A servo motor's rotor turns at 4000 rpm and needs a place at each end where metal can be drilled away, up to 1.5 g mm of unbalance per end, without touching magnets or shaft. The place is on a 12.03 mm steel shaft seat, against the end of an octagonal steel hub 18 mm across flats, whose magnets reach 24 mm diameter; at the front, a shaft shoulder 15 mm across stands 2 mm from the hub. The stator's bore round it is 25.4 mm, the rotor gets warm, and the part must not lead the magnets' field round their ends; 2,000 are needed yearly.

Brass C360 suits the job twice. It is not magnetic, so it does not short the magnets at their ends, and at 8.5 g/cm³ a small hole removes a useful mass. It also cuts freely: the ring is turned, bored and parted off the bar in one chucking, then tumbled.

The thickness is 2 mm, which fills the space between shoulder and hub. The outside is 23 mm, inside the magnets' 24 mm, so the ring never sets the running gap.

A 3 mm drill taken 0.7 mm deep, plus its 0.9 mm point, removes about 0.06 g at a radius of 9.5 mm, or 0.57 g mm. Three such holes side by side, 3.5 mm apart, give about 1.6 g mm and leave 0.4 mm of brass under the point. The drill needs a depth stop: at 1 mm plus the point only 0.1 mm would be left, too little to keep it off the magnets.

The 12 mm bore is a 0.03 mm press fit. Brass expands more than the steel shaft, so glue against the hub backs the fit when the rotor is warm.

The model, in build123d:

```python
"""Balance ring."""

from build123d import *

lead_in = 0.3
hub_bore_d = 12
balance_d = 23
balance_t = 2


def chamfered(corners):
    """(diameter, z) points of a turned outline; a third number breaks that corner at 45 degrees."""
    points = []
    for k, (d, z, *size) in enumerate(corners):
        if not size:
            points.append((d, z))
            continue
        for other in (corners[k - 1], corners[(k + 1) % len(corners)]):
            way = Vector((other[0] - d) / 2, other[1] - z).normalized() * size[0]
            points.append((d + 2 * way.X, z + way.Y))
    return points


def half_section(corners):
    with BuildSketch(Plane.XZ) as section:
        Polygon(*[(d / 2, z) for d, z in chamfered(corners)], align=None)
    return section.sketch


balance_section = [(hub_bore_d, 0), (balance_d, 0), (balance_d, balance_t, lead_in), (hub_bore_d, balance_t, lead_in)]

with BuildPart() as ring:
    revolve(half_section(balance_section), Axis.Z)

result = ring.part
```
